Welding wire unwinds from a spool that turns on this fixed part, a few turns a minute, in a dusty hall. Three M8 screws on a 30 mm circle hold it from behind and reach 17 mm past its mounting face. Spools are 103 mm wide with a 50.5 mm bore and weigh up to 15 kg; narrower ones come with a spacer 84 mm across. Outside the spool follow a 3 mm brake washer that must not turn, a spring fitted at 12 mm that presses with 40 N, and a hand nut with an M36 x 2 thread. The robot maker needs 1,200 a year.

The spool should slide without grease, which would collect dust, so I turn the spindle from acetal rod. It is solid: 150 N at 56 mm gives 8.4 N m, and on a 50 mm journal that is 8,400/12,270 = 0.7 MPa.

A flange 84 mm across and 4 mm thick backs the spool and spreads the tilting load on the mounting face. The journal is 50 mm, 0.5 under the bore. It ends 5 mm short of the outer side of a full 103 mm spool, because ISO 544 lets such a spool be 3 mm narrower and the washer must press on the spool and not on the journal. The washer can go in only as far as its flat, which begins 4.5 mm short of the full width, so at 100 mm it still has 1.5 mm to spare. With a flat that began only 1.5 mm short, it would stop 1.5 mm off that spool and brake nothing.

Beyond it the M36 x 2 thread runs to the end, 137 mm from the mounting face. A flat milled 15 mm off the axis keeps the washer still, so the turning spool cannot wind the nut on or off. The M8 threads are 20 mm deep, since plastic needs the length.

The model, in build123d:

```python
"""Spool spindle. It points along +z, and its mounting face is at z = 3."""

import math
from typing import NamedTuple
from build123d import *

FLOOR = Location()
X, Y, Z = Vector(1, 0, 0), Vector(0, 1, 0), Vector(0, 0, 1)
LEAD = 0.5  # lead-in chamfer
DRILL_POINT = 0.6  # the length of a 118 degree point over its radius
PITCH = {3: 0.5, 4: 0.7, 5: 0.8, 6: 1, 8: 1.25, 10: 1.5, 12: 1.75, 16: 1.5}  # M16 is the fine thread of a cable gland
TAP_DRILL = {3: 2.5, 4: 3.3, 5: 4.2, 6: 5, 8: 6.8, 10: 8.5, 12: 10.2, 16: 14.5}
CLEARANCE = {3: 3.4, 4: 4.5, 5: 5.5, 6: 6.6, 8: 9, 10: 11, 12: 13.5}
COUNTERBORE = {3: 6.5, 4: 8, 5: 10, 6: 11, 8: 15, 10: 18, 12: 20}
PORT_PITCH = 1
PORT_THREAD = 12


def seat(origin, out, across=None):
    """A place whose z points along out."""
    return Plane(origin, x_dir=across or (Y if abs(out.X) > 0.9 else X), z_dir=out).location


def point(place, x=0, y=0, z=0):
    return (place * Pos(x, y, z)).position


def way(place, direction=Z):
    return point(place, *direction) - place.position


def polar(r, angle):
    return r * math.cos(math.radians(angle)), r * math.sin(math.radians(angle))


def circle_of(d, count, first=0):
    return [polar(d / 2, first + 360 * k / count) for k in range(count)]


def oblong(x0, x1, y0, y1, r=0):
    return [(x0, y0, r), (x1, y0, r), (x1, y1, r), (x0, y1, r)]


def outline(corners, inset=0):
    """A face through corners (x, y, radius), counter-clockwise, drawn in by inset."""
    spots, ends, edges = [Vector(c[0], c[1]) for c in corners], [], []
    for k, corner in enumerate(corners):
        come, go = (spots[k] - spots[k - 1]).normalized(), (spots[(k + 1) % len(spots)] - spots[k]).normalized()
        turn = math.atan2(come.cross(go).Z, come.dot(go))
        tip = spots[k] + Z.cross(come + go).normalized() * (inset / math.cos(turn / 2))
        r = max(corner[2] - inset * math.copysign(1, turn), 1) if len(corner) > 2 and corner[2] else 0
        leg = r * abs(math.tan(turn / 2))
        ends.append((tip - come * leg, tip + (go - come).normalized() * (r / math.cos(turn / 2) - r), tip + go * leg) if r else (tip,))
    for k, arc in enumerate(ends):
        if (arc[0] - ends[k - 1][-1]).length > 1e-6:
            edges.append(Edge.make_line(ends[k - 1][-1], arc[0]))
        if len(arc) > 1:
            edges.append(Edge.make_three_point_arc(*arc))
    return Face(Wire(edges))


def prism(corners, plane, height, draft=0, edge=0, inset=0):
    """An outline raised from a plane, with draft and a rounded far edge."""
    far = plane.offset(height)
    with BuildPart() as part:
        if draft:
            loft([plane * outline(corners, inset), far * outline(corners, inset + abs(height) * math.tan(math.radians(draft)))], ruled=True)
        else:
            extrude(plane * outline(corners, inset), amount=height, dir=plane.z_dir)
        if edge:
            fillet(part.faces().sort_by(Axis(far.origin, far.z_dir * height))[-1].edges(), edge)
    return part.part


def turned(profile, place=FLOOR):
    """A half section (radius, z, corner radius) revolved about the z of a place."""
    with BuildPart() as part:
        with BuildSketch(Plane.XZ):
            add(outline(profile))
        revolve(axis=Axis.Z)
    return part.part.moved(place)


def ring(bore, d, z0, z1, c=0):
    """The half section of a ring with chamfers c."""
    a, b = bore / 2, d / 2
    return [(a + c, z0), (b - c, z0), (b, z0 + c), (b, z1 - c), (b - c, z1), (a + c, z1), (a, z1 - c), (a, z0 + c)] if c else [(a, z0), (b, z0), (b, z1), (a, z1)]


class Cut(NamedTuple):
    """A machined feature. A face, rim, pocket, groove or spot has its floor at the spots and clears depth above them;
    a drill, blind drill, ream, tap, port or bore has its mouth there and goes depth down."""
    name: str
    kind: str
    out: Vector
    spots: list
    size: object  # a diameter, or the floor as a face
    depth: float
    cored: float = 0  # the diameter that is open before


def flat(name, kind, out, plane, corners, above, inset=0):
    return Cut(name, kind, out, [plane.origin], plane * outline(corners, inset), above)


def cutters(cuts):
    """The rooms that a list of machined features take out."""
    rooms = []
    for cut in cuts:
        if isinstance(cut.size, Face):
            rooms.append(Solid.extrude(cut.size, cut.out * cut.depth))
            continue
        r, deep, tip = cut.size / 2, -cut.depth, 0
        if cut.kind == "tap":
            core, end = TAP_DRILL[cut.size] / 2, deep - 2 * PITCH[cut.size]
            wall = [(core, end), (core, deep), (r, deep), (r, 0)]
        elif cut.kind == "port":
            core = r - PORT_PITCH / 2
            wall, tip = [(core, deep), (core, -PORT_THREAD), (r, -PORT_THREAD), (r, 2)], DRILL_POINT * core
        elif cut.kind == "blind drill":
            wall, tip = [(r, deep), (r, 0)], DRILL_POINT * r
        elif cut.kind == "bore":
            wall = [(r, deep), (r, -LEAD), (r + LEAD, 0)]
        else:
            wall = [(r, deep), (r, 0)] if cut.kind in ("drill", "ream") else [(r, 0), (r, cut.depth)]
        room = turned([(0, wall[0][1] - tip), *wall, (0, wall[-1][1])])
        rooms += [room.moved(seat(spot, cut.out)) for spot in cut.spots]
    return rooms


class Screws(NamedTuple):
    """A pattern of ISO 4762 screws. Their heads bear on the plane of place, and they pass through grip."""
    m: int
    length: float
    grip: float
    place: Location
    pattern: list = [(0, 0)]

    def spots(self, below=0):
        return [point(self.place, x, y, -below) for x, y in self.pattern]

    def holes(self):
        return Cut(f"holes for M{self.m}", "drill", way(self.place), self.spots(), CLEARANCE[self.m], self.grip + 0.5)

    def back_holes(self):
        return Cut(f"holes for M{self.m}", "drill", -way(self.place), self.spots(self.grip), CLEARANCE[self.m], self.grip + 0.5)

    def seats(self, above, d=None):
        return Cut(f"seats for M{self.m} heads", "spot", way(self.place), self.spots(), d or COUNTERBORE[self.m], above)

    def threads(self, depth=None):
        return Cut(f"M{self.m} threads", "tap", way(self.place), self.spots(self.grip), self.m, depth or math.ceil(self.length - self.grip + 2 * PITCH[self.m]))

    def at(self, place):
        return self._replace(place=place * self.place)


SPOOL_SHEET = 5


def below(z):
    """All that lies under a face at z which is drafted both ways from the parting."""
    rise = z + 200 * math.tan(math.radians(1.1))
    return prism([(-200, z - 30), (200, z - 30), (200, rise), (0, z), (-200, rise)], Plane.YZ.offset(-250), 500)


GUARD_WALL = 3
SPINDLE_SCREWS = Screws(8, 25, SPOOL_SHEET + GUARD_WALL, seat((0, 0, -SPOOL_SHEET), -Z), circle_of(30, 3, 90))
S300_WIDTH = 103
JOURNAL_D = 50
SPINDLE_SHOULDER = 7
SPINDLE_FLANGE_D = 84
SPOOL_TO = SPINDLE_SHOULDER + S300_WIDTH
SPOOL_LEAST = SPOOL_TO - 3  # the outer side of the narrowest spool that ISO 544 allows; the washer must reach it
SPINDLE_THREAD = 36
SPINDLE_END = SPOOL_TO + 30
SPINDLE = [(0, GUARD_WALL), *ring(0, SPINDLE_FLANGE_D, GUARD_WALL, SPINDLE_SHOULDER, LEAD)[1:5], (JOURNAL_D / 2, SPINDLE_SHOULDER), (JOURNAL_D / 2, SPOOL_LEAST - 3), (JOURNAL_D / 2 - 1, SPOOL_LEAST - 2),
           (SPINDLE_THREAD / 2, SPOOL_LEAST - 2), (SPINDLE_THREAD / 2, SPINDLE_END - 1.5), (SPINDLE_THREAD / 2 - 1.5, SPINDLE_END), (0, SPINDLE_END)]
SPINDLE_FLAT = 15
SPINDLE_CUTS = [SPINDLE_SCREWS.threads(), flat("flat for the washer", "pocket", X, Plane.YZ.offset(SPINDLE_FLAT), oblong(-18, 18, SPOOL_LEAST - 1.5, SPINDLE_END + 8, 6), 4)]
profile = SPINDLE
cuts = SPINDLE_CUTS

with BuildPart() as piece:
    with BuildSketch(Plane.XZ):
        add(outline(profile))
    revolve(axis=Axis.Z)
    if cuts:
        add(cutters(cuts), mode=Mode.SUBTRACT)

result = piece.part
```
